Each side of a toy robot's head ends in a round ear. The ear hides the joint between the upper and lower head shells, and is fitted once they are closed.

Requirements, measured outward from the seat on the head:
- It fits over a spigot 33.4 mm across at the seat and 33.0 mm at 6.7 mm out. The spigot's face rises to 7.1 mm at its centre. The head's seam runs level across the middle.
- A block fitted over it afterwards has a round recess 40 mm across and 10 mm deep.
- It must stay on under a child's pull of 90 N.
- Bright gold, with no sharp edges; used indoors.
- The same piece serves left and right.
- 200,000 a year.

A cap over the spigot hides the seam and holds both shell halves in one ring. It is moulded in ABS and lacquered gold.

The disc is 39.6 mm across and 10 mm thick. Its hollow is 33.55 mm wide at the mouth and 8 mm deep, so it seats on its rim and not on the spigot's face. That leaves a 2 mm front. Cement on the upper shell's half of the spigot has about π × 16.6 × 6.7 = 350 mm², and 90 N over that is 0.26 MPa.

The lower half of the rim carries four ornamental ribs. They would lock in a mould that opened along the axis, so the mould parts level across the disc and a side core forms the hollow. For the same reason the front face leans back 0.6° above and below its middle.

A square edge round the front, or a square ledge above the ribs, would miss the call for no sharp edges. The upper half's front edge therefore has a 1.5 mm radius; the leaning face lies 0.2 mm lower at the top, and would take away half the depth of a 0.4 mm one. In the lower half the last rib slopes straight on into the front. Above the ribs the rim falls inward at 30° in place of a ledge. This slope lies below the parting line, since a rounding above it would lock in the upper half of the mould. Apart from the rim that lies on the head, no outer edge turns by more than 35°.

CAD program (FreeCAD, mm):

```python
"""Ear disc."""

import math
import FreeCAD as App
import Part
from FreeCAD import Vector

WALL = 2
DRAFT = 1.2
RIB_DRAFT = 0.6
EAR_R = 19.8
EAR_T = 10
EAR_SPIGOT_R = 16.7
EAR_RIBS = 4
EAR_EDGE_R = 1.5
EAR_SLOPE = 30


def tan(degrees):
    return math.tan(math.radians(degrees))


def outline(points, z=0):
    """A closed wire at height z through corners (x, y) or (x, y, radius)."""
    spots = [Vector(p[0], p[1], z) for p in points]
    runs = []
    for k, p in enumerate(spots):
        r = points[k][2] if len(points[k]) > 2 else 0
        if not r:
            runs.append([p])
            continue
        back = (spots[k - 1] - p).normalize()
        ahead = (spots[(k + 1) % len(spots)] - p).normalize()
        half = back.getAngle(ahead) / 2
        middle = (back + ahead).normalize()
        runs.append([p + back * (r / math.tan(half)), p + middle * (r / math.sin(half) - r), p + ahead * (r / math.tan(half))])
    edges = []
    for run, following in zip(runs, runs[1:] + runs[:1]):
        if len(run) > 1:
            edges.append(Part.Arc(*run).toShape())
        edges.append(Part.LineSegment(run[-1], following[0]).toShape())
    return Part.Wire(edges)


def turned(profile):
    """A profile of (x, radius) turned about the x axis, with its seam near the top."""
    face = Part.Face(outline(profile)).rotated(Vector(0, 0, 0), Vector(1, 0, 0), 80)
    return face.revolve(Vector(0, 0, 0), Vector(1, 0, 0), 360)


def ear_drum(r):
    """A drum with a round front edge, whose outer face has draft above and below its middle."""
    low = EAR_T - 25 * tan(RIB_DRAFT)
    drum = turned([(0, 0), (0, r), (EAR_T + 0.02, r, EAR_EDGE_R), (EAR_T + 0.02, 0)])
    side = [(-1, -25), (low, -25), (EAR_T, 0), (low, 25), (-1, 25), (-1, -25)]
    wedge = Part.Face(Part.makePolygon([Vector(x, -25, z) for x, z in side])).extrude(Vector(0, 50, 0))
    return drum.common(wedge)


def ear_hollow():
    r, depth = EAR_SPIGOT_R + 0.075, EAR_T - WALL
    return Part.makeCone(r, r - depth * tan(DRAFT), depth, Vector(0, 0, 0), Vector(1, 0, 0))


def ear_ledge():
    """The slope, just below the parting line, by which the upper half runs down into the ribs."""
    half, front = EAR_R + 0.7, EAR_T + 0.7
    t = 5 * tan(EAR_SLOPE)
    top = outline([(-9, -half), (front, -half, 2), (front, half, 2), (-9, half)], 1)
    bottom = outline([(-9 + t, t - half), (front - t, t - half, 0.3), (front - t, half - t, 0.3), (-9 + t, half - t)], -4)
    return Part.makeLoft([top, bottom], True, True)


pitch = (EAR_T - 0.6) / EAR_RIBS
ribs = [p for k in range(EAR_RIBS) for p in ((k * pitch, EAR_R - 1.5), ((k + 0.25) * pitch, EAR_R - 0.5, 0.5), ((k + 0.75) * pitch, EAR_R - 0.5, 0.5))]
front = EAR_T - 0.6 + pitch / 2
ribbed = turned([(-2, 0), (-2, EAR_R - 1.5), *ribs, (front, EAR_R - 3.5), (front, 0)])  # the last rib slopes on into the front
lower = Part.makeBox(21, 60, 30, Vector(-1, -30, -30)).cut(ribbed).cut(ear_ledge())
disc = ear_drum(EAR_R).cut(lower).cut(ear_hollow())

result = disc
Part.show(result)
```
